- Body of a three-pole, 50 A, 400 V contactor. It carries the fixed contacts, guides the carrier and closes over the magnet.
- Datum: top and centre of the contact deck.
- Frame: 84 × 114 mm rim, 36.5 mm below; 3.5 mm screws at (45.5, 34) and (-45.5, -34).
- Carrier: 15 × 10 mm towers at x = ±10 and ±30, stroke 7 mm.
- Power contacts at x = -30, -10, 10: 12 mm bars, M3 screws at y = ±38, 13 × 11 mm terminal boxes at ±49 reaching 2.5 mm below the datum.
- Holding contacts at x = 30: 7 mm strips, screws at y = ±16 and ±24.
- Arc chutes: 16.6 mm wide, from y = ±19 to ±31.
- Bobbin: 28 mm wide wings at the frame's rim pass on up to 480 N, an estimate to be tested.
- Coil terminals: 7 × 1.6 mm strips leaving at +x, y = ±7; M3 screws at x = 49.
- Control wires: from the holding contacts out at +x, y = ±24; taps from the bars' screws at x = -30 and 10, y = 38, the first out at -x, the second across the holding contacts' chamber and out at +x.
- Cover: 28.5 mm above; 2.9 mm tapping screws at (0, ±38).
- 6 kV impulse; 5.5 mm clearance.
- 20,000 a year.

Contacts and carrier have to line up, so a single deck holds the first and guides the second. The housing is moulded in flame-retardant nylon with 30% glass, which stands arcs nearby and stays stiff when warm.

The deck is 2.5 mm thick. Its four openings leave the towers 0.2 mm at each side. Above it, walls divide four chambers, 17.6 mm wide at the top, so an arc cannot cross to the next phase. The chambers are open at both ends, where the gas leaves.

Bars are screwed into metal inserts. Kerbs 1.5 mm high keep the bars straight. Each terminal box sits in a well 2.7 mm deep between ribs 14 mm high, which take the tightening torque that would otherwise twist the bar.

Below the deck, four ribs reach 34 mm down to the bobbin's wings. They share the magnet's force, 480 / 4 = 120 N each, and spare the deck's middle. A shroud at the side covers the live coil terminals.

CAD program (CadQuery, mm):

```python
"""Contactor housing. z = 0 is the contactor's foot, 81.5 mm below the brief's datum."""

import cadquery as cq

DRAFT = 0.5
WALL = 2.5
ROOT_R = 0.6
PLAY = 0.2
STRIP_TAP = (3, 1.4)
COLLAR_HOLE = 4.9
BODY = (84, 114)
ROOM = (79.2, 109.2)
FRAME_H = 45
DECK_Z = 81.5
BODY_H = 110
LID_T = 2
TIES = [(45.5, 34), (-45.5, -34)]
HOOD_SCREWS = [(0, 38), (0, -38)]
PITCH, CHAMBER_W = 20, 17.6
*POLES, AUX_X = [(i - 1.5) * PITCH for i in range(4)]
WING_W = 28
COIL_Y = 7
COIL_SCREW_X = 49
HOLD_X, HOLD_Y = 16, WING_W / 2 - 1  # inner end and middle of the ribs that hold the bobbin down
SHROUD_X, SHROUD_W, SHROUD_H = 57.5, 10.4, 9  # over A1 and A2
BAR_W = 12
TIP_Y = 13
FIX_Y = 38
TERMINAL_Y = 49
STRIP_W = 7
STRIP_T = 1.6
STRIP_FIX_Y = 16
STRIP_SCREW_Y = 24
TOWER = (15, 10)
CHUTE_L = 12
CHUTE_Y = 31
CAGE = (13, 11)
CAGE_FLOOR = 2.5
INSERT_D = 4
INSERT_L = 6
PILOT = 2.4
BOSS_D = 6.2
SIDES, MIDDLE = (1, -1), [(0, 0)]


def boss(size, z0, z1, at=MIDDLE, r=0, draft=DRAFT):
    """A drafted extrusion that narrows from z0 to z1. size: a diameter or (width, height).
    r rounds its corners."""
    plan = cq.Sketch().push(at)
    plan = plan.rect(*size) if isinstance(size, tuple) else plan.circle(size / 2)
    if r:
        plan = plan.reset().vertices().fillet(r)
    solid = cq.Workplane("XY", origin=(0, 0, z0)).placeSketch(plan).extrude(abs(z1 - z0), taper=draft)
    return solid if z1 > z0 else solid.mirror("XY", (0, 0, z0))


def slab(size, z0, z1, at=MIDDLE, r=0):
    return boss(size, z0, z1, at, r, draft=0)


def grown(size, by):
    return (size[0] + 2 * by, size[1] + 2 * by)


def both_ends(xs, y):
    return [(x, s * y) for x in xs for s in SIDES]


def cage_seats(body, z, at):
    """Wells and ribs that take the terminal boxes' tightening torque and the cable's pull."""
    ribs = [(x + a * (CAGE[0] / 2 + 1.65), y + b * (CAGE[1] / 2 - 1.2)) for x, y in at for a in SIDES for b in SIDES]
    return (
        body.union(boss(grown(CAGE, 2), z, z - CAGE_FLOOR - 2, at))
        .union(boss((3, 2), z, z + 14, ribs))
        .cut(boss(grown(CAGE, 0.15), z, z - CAGE_FLOOR - PLAY, at))
    )


def screw_wells(body, z, at, bore=PILOT):
    return body.union(boss(BOSS_D, z, z - 11, at)).cut(boss(bore, z, z - 9, at))


lanes, under, side = (*POLES, AUX_X), DECK_Z - WALL, BODY[0] / 2 - 1

body = (
    boss(BODY, FRAME_H, BODY_H, r=3)
    .union(slab((11, 9), FRAME_H, FRAME_H + 3, [(x - s, y) for s, (x, y) in zip(SIDES, TIES)], r=2))
    .cut(slab(3.9, FRAME_H, FRAME_H + 3, TIES))
    .cut(boss(ROOM, FRAME_H, under, r=1.5).faces(">Z").edges().fillet(ROOT_R))
)

# ribs take the core's pull and rebound off the bobbin's wings
body = body.union(
    boss((side - HOLD_X, WALL), under, FRAME_H, both_ends([s * (side + HOLD_X) / 2 for s in SIDES], HOLD_Y))
)
# their corners with the room's side walls
body = (
    body.edges()
    .filter(
        lambda e: abs(abs(e.Center().x) - ROOM[0] / 2) < 1.5
        and abs(abs(e.Center().y) - HOLD_Y) < WALL
        and FRAME_H + 1 < e.Center().z < DECK_Z
    )
    .fillet(0.5)
)

body = body.cut(boss((CHAMBER_W, BODY[1] + 2), BODY_H, DECK_Z, [(x, 0) for x in lanes]))
for y in (CHUTE_Y + 1.1, CHUTE_Y - CHUTE_L - 1.1):  # ribs hold the arc chutes and shut their plates in
    body = body.union(boss((3.7, 2), DECK_Z, BODY_H, both_ends([x + s * 8 for x in POLES for s in SIDES], y)))

# kerbs that keep the contacts straight
body = body.union(slab((len(lanes) * PITCH, 2), DECK_Z, DECK_Z + 1.5, both_ends([0], TIP_Y - 1)))
for xs, w in ((POLES, BAR_W), ([AUX_X], STRIP_W)):
    body = body.cut(slab((w + PLAY, 2), DECK_Z, DECK_Z + 1.5, both_ends(xs, TIP_Y - 1)))

body = body.cut(slab(grown(TOWER, PLAY), under, DECK_Z, [(x, 0) for x in lanes]))
body = cage_seats(body, DECK_Z, both_ends(POLES, TERMINAL_Y))
body = body.union(boss(2 * INSERT_D + PLAY, DECK_Z, DECK_Z - INSERT_L - 3, both_ends(POLES, FIX_Y)))
body = body.cut(slab(INSERT_D, DECK_Z, DECK_Z - INSERT_L - 1, both_ends(POLES, FIX_Y)))
body = screw_wells(body, DECK_Z, both_ends([AUX_X], STRIP_FIX_Y))
body = screw_wells(body, DECK_Z, both_ends([AUX_X], STRIP_SCREW_Y), 3.4)
body = body.cut(slab(COLLAR_HOLE, DECK_Z, DECK_Z - STRIP_TAP[1] - PLAY, both_ends([AUX_X], STRIP_SCREW_Y)))

# wire ways of 13 and 14
body = body.cut(boss((8, 9), BODY_H, DECK_Z, both_ends([BODY[0] / 2], STRIP_SCREW_Y)))
# and of the control taps
body = body.cut(boss((8, 7), BODY_H, DECK_Z + 1, [(x, FIX_Y) for x in (-BODY[0] / 2, PITCH, BODY[0] / 2)]))

body = (
    body.union(boss(BOSS_D + 0.5, DECK_Z, BODY_H, HOOD_SCREWS))
    .cut(boss(PILOT, BODY_H, BODY_H - 10, HOOD_SCREWS))
    .cut(boss(3, under, BODY_H - 12, HOOD_SCREWS))
)

shroud_l = SHROUD_X - side
body = (
    body.union(boss((shroud_l, WING_W), FRAME_H, FRAME_H + SHROUD_H + LID_T, [(side + shroud_l / 2, 0)]))
    .cut(boss((shroud_l, SHROUD_W), FRAME_H, FRAME_H + SHROUD_H, both_ends([side + 1 + shroud_l / 2], COIL_Y)))
    .cut(slab(6.5, FRAME_H + SHROUD_H, FRAME_H + SHROUD_H + LID_T, both_ends([COIL_SCREW_X], COIL_Y)))
    .cut(slab((8, STRIP_W + 2 * PLAY), FRAME_H, FRAME_H + STRIP_T + PLAY, both_ends([BODY[0] / 2], COIL_Y)))
)

result = body
```
